A bundle of six cables and hoses must be led round the outside of a gas spring on a moving robot link. The part holds the bundle's clamp there.

Datum: the middle one of three M8 threads, 95 mm apart along the link, in a flat pad 60 mm wide on the link's back. x runs forward along the link, y up from the pad, z sideways.

- Clamp: 71 × 30 mm foot, two M6 screws 52 mm apart, middle at x = −291.5, y = −112, on a face at z = 252 that looks outward. Its long side is turned 22° down toward the front.
- Gas spring: it moves beside the link, reaches out to z = 227 and comes up to 25 mm below the pad's plane.
- The cables pull with up to 100 N.

Need: 300 a year.

The clamp lies beyond the spring and below the pad, so the part has to go over the spring and down its far side. One sheet with a single bend does that: S235, 6 mm, cut by laser.

The shelf lies on the pad, held by three M8 screws, and so passes 25 mm above the spring. It is widest along the screws and narrows to 72 mm at the bend. The leg hangs with its inner face at z = 246, 19 mm clear of the spring, and slants back to the clamp.

At 6 mm the sheet is thick enough to tap M6 directly, so the clamp needs no nuts behind it, where the spring moves.

Square to its slant the leg is narrowest just below the bend, at 61 mm. A 100 N pull outward at the clamp acts 146 mm from there: 14.6 N·m on a section of 61 × 6² / 6 = 366 mm³, or 40 MPa, where S235 yields at 235. The thickness is set by threads and stiffness, not by strength.

The part in CadQuery (millimetres):

```python
"""Cable bracket. The axes run as in the brief, but its datum, the pad's middle thread, lies at (417.5, 226, 0) here."""

import math
import cadquery as cq

CLEARANCE = {3: 3.4, 4: 4.5, 5: 5.5, 6: 6.6, 8: 9, 10: 11, 12: 13.5, 16: 17.5, 20: 22}


def polar(radius, angle, centre=(0, 0)):
    return (centre[0] + radius * math.cos(math.radians(angle)), centre[1] + radius * math.sin(math.radians(angle)))


CLAMP_SCREW = 6
CLAMP_SPOTS = [(-26, 0), (26, 0)]


def clamp_face(centre, z, angle):
    """Where a clamp stands: its middle, with x along its long side."""
    return cq.Plane(origin=(*centre, z), xDir=(*polar(1, angle), 0), normal=(0, 0, 1))


SHELF_Y = 226
SHELF_X = (290, 545)
SHELF_SPOTS = [(-95, 0), (0, 0), (95, 0)]
SHELF_T, SHELF_BEND, SHELF_OUT = 6, 7, 246
SHELF_CLAMP = clamp_face((126, 114), SHELF_OUT + SHELF_T, -22)
SHELF_LEG = [(SHELF_X[0] - 62, SHELF_Y - SHELF_BEND), (150, 150), (76, 150), (70, 118), (168, 78), (SHELF_X[0] + 10, SHELF_Y - SHELF_BEND - 16), (SHELF_X[0] + 10, SHELF_Y - SHELF_BEND)]
SHELF_TOP = [(SHELF_X[0] - 62, SHELF_OUT - SHELF_BEND), (SHELF_X[0] - 62, 190), (SHELF_X[0], -28), (SHELF_X[1], -28), (SHELF_X[1], 95), (SHELF_X[0] + 10, 215), (SHELF_X[0] + 10, SHELF_OUT - SHELF_BEND)]

top = (
    cq.Workplane("XZ", origin=(0, SHELF_Y, 0))
    .polyline(SHELF_TOP)
    .close()
    .pushPoints([(sum(SHELF_X) / 2 + x, z) for x, z in SHELF_SPOTS])
    .circle(CLEARANCE[8] / 2)
    .extrude(-SHELF_T)
)
bend = (
    cq.Workplane("YZ", origin=(SHELF_LEG[0][0], SHELF_Y - SHELF_BEND, SHELF_OUT - SHELF_BEND))
    .moveTo(SHELF_BEND + SHELF_T, 0)
    .threePointArc(polar(SHELF_BEND + SHELF_T, 45), (0, SHELF_BEND + SHELF_T))
    .lineTo(0, SHELF_BEND)
    .threePointArc(polar(SHELF_BEND, 45), (SHELF_BEND, 0))
    .close()
    .extrude(SHELF_LEG[-1][0] - SHELF_LEG[0][0])
)
leg = (
    cq.Workplane("XY", origin=(0, 0, SHELF_OUT))
    .polyline(SHELF_LEG)
    .close()
    .extrude(SHELF_T)
)
clamp_threads = (
    cq.Workplane(SHELF_CLAMP)
    .pushPoints(CLAMP_SPOTS)
    .circle(CLAMP_SCREW / 2)
    .extrude(-SHELF_T)
)

result = top.union(bend).union(leg).cut(clamp_threads)
```
